Middle housing of a 60 mm servo motor: it holds the stator between front flange and rear bracket. Datum: the front joint face on the axis, +Y toward the lead outlet, +Z forward along the shaft.

- Bracket face: 47 mm back. Both neighbours are 60 mm square with 38 mm flats, corners relieved to R5.5, edges R1.5.
- Spigots, up to 1.5 mm long: 52.97 mm front, 53.97 mm rear.
- Stator: 54.08 mm across, enters from the rear, lies from 10.5 to 38.5 mm.
- At radius 30.3 mm: M3 tie bolts run through at 60 degrees from +X and every 90; M3 screw tips enter 3 mm from the rear at 30 degrees and every 90.
- Board tab: 8.6 mm wide about X 2.3, through the +Y wall, 43 mm back.
- Earth screw: M3, reaching 2.9 mm into the +Y wall at X -5.1, 39.7 mm back.

Load: 1.91 N m, 37 W of heat, 90 C. 60,000 a year.

The outline is the same from end to end and screws run along it, which suits an extrusion. The die gives the relieved corners and all eight 3.4 mm ways, so nobody drills 47 mm deep. I choose 6063-T6 because it extrudes well and conducts heat.

The sawn length is faced and bored in one chucking, to keep both spigot bores in line. The rear bore is 54 mm, 0.08 mm under the stator, so the frame is shrunk on hot. The hoop stress averages 0.08 / 54 · 70 GPa = 104 MPa, more in the thin corners. The bore steps to 53 mm at 10.5 mm, and that shoulder stops the stator. Between bore and screw ways 1.6 mm of wall remains.

A notch 10 mm wide and 7 mm long, open to the rear, lets the tab slide in with 0.7 mm a side. The earth screw gets a tapped hole where the wall is about 3.5 mm thick, so its tip stays clear of the stator.

The model, in CadQuery:

```python
"""Frame. Its front joint face lies at Z 0, and it runs back toward -Z.

Sizes that end in _Z are counted from the motor's mounting face, 12 mm ahead of that joint face.
"""

import math
import cadquery as cq

SIDE = 60
LAND = 38  # the flats between the relieved corners
RELIEF_R = 5.5  # room for an M5 socket head and its key
EDGE_R = 1.5
TOP = SIDE / 2
LOBE_R = 30.3  # circle of the eight screw ways
TIE_ANGLES = (60, 150, 240, 330)
COVER_ANGLES = (30, 120, 210, 300)
LEAD_IN = 0.3
M3_CLEAR = 3.4
FLANGE_L = 12
FRAME_Z = -FLANGE_L
FRAME_L = 47
FRAME_FRONT_BORE = 53
NOTCH_W, NOTCH_L, NOTCH_R = 10, 7, 2.5  # way for the board's tab
EARTH_X = -5.1
EARTH_Z = -51.7
STACK_Z = -22.5
STATOR_D = 54
TAB_X = 2.3


def polar(radius, degrees):
    return (radius * math.cos(math.radians(degrees)), radius * math.sin(math.radians(degrees)))


def ring_of(radius, angles):
    return [polar(radius, a) for a in angles]


def housing(length):
    """The square with four relieved corners that flange, frame, bracket and cover share."""
    quarter = [(TOP, LAND / 2), (LAND / 2, LAND / 2), (LAND / 2, TOP)]
    corners = []
    for _ in range(4):
        corners += quarter
        quarter = [(-y, x) for x, y in quarter]
    inner = LAND / 2 + 1
    return (
        cq.Workplane("XY")
        .polyline(corners).close()
        .extrude(-length)
        .edges("|Z and (>X or <X or >Y or <Y)").fillet(EDGE_R)
        .edges("|Z")
        .edges(cq.selectors.BoxSelector((-inner, -inner, -length), (inner, inner, 0)))
        .fillet(RELIEF_R)
    )


def to_axis(contour):
    """The area between a contour (radius, z) and the axis."""
    return [(0, contour[0][1]), *contour, (0, contour[-1][1])]


FRAME_BORE_CONTOUR = [
    (STATOR_D / 2 + LEAD_IN, -FRAME_L), (STATOR_D / 2, LEAD_IN - FRAME_L), (STATOR_D / 2, STACK_Z - FRAME_Z), (FRAME_FRONT_BORE / 2, STACK_Z - FRAME_Z + 0.5),
    (FRAME_FRONT_BORE / 2, -LEAD_IN), (FRAME_FRONT_BORE / 2 + LEAD_IN, 0)]

bore = (
    cq.Workplane("XZ")
    .polyline(to_axis(FRAME_BORE_CONTOUR)).close()
    .revolve(360, (0, 0), (0, 1))
)

notch = (
    cq.Workplane("XZ")
    .center(TAB_X, -FRAME_L)
    .rect(NOTCH_W, 2 * NOTCH_L)
    .extrude(-SIDE)
    .edges("|Y").fillet(NOTCH_R)
)

# M3, in a spot that is masked from the paint
earth = (
    cq.Workplane("XZ")
    .center(EARTH_X, EARTH_Z - FRAME_Z)
    .circle(1.5)
    .extrude(-SIDE)
)

frame = (
    housing(FRAME_L)
    .cut(bore)
    .pushPoints(ring_of(LOBE_R, TIE_ANGLES + COVER_ANGLES))
    .circle(M3_CLEAR / 2)
    .cutThruAll()
    .cut(notch)
    .cut(earth)
)

result = frame
```
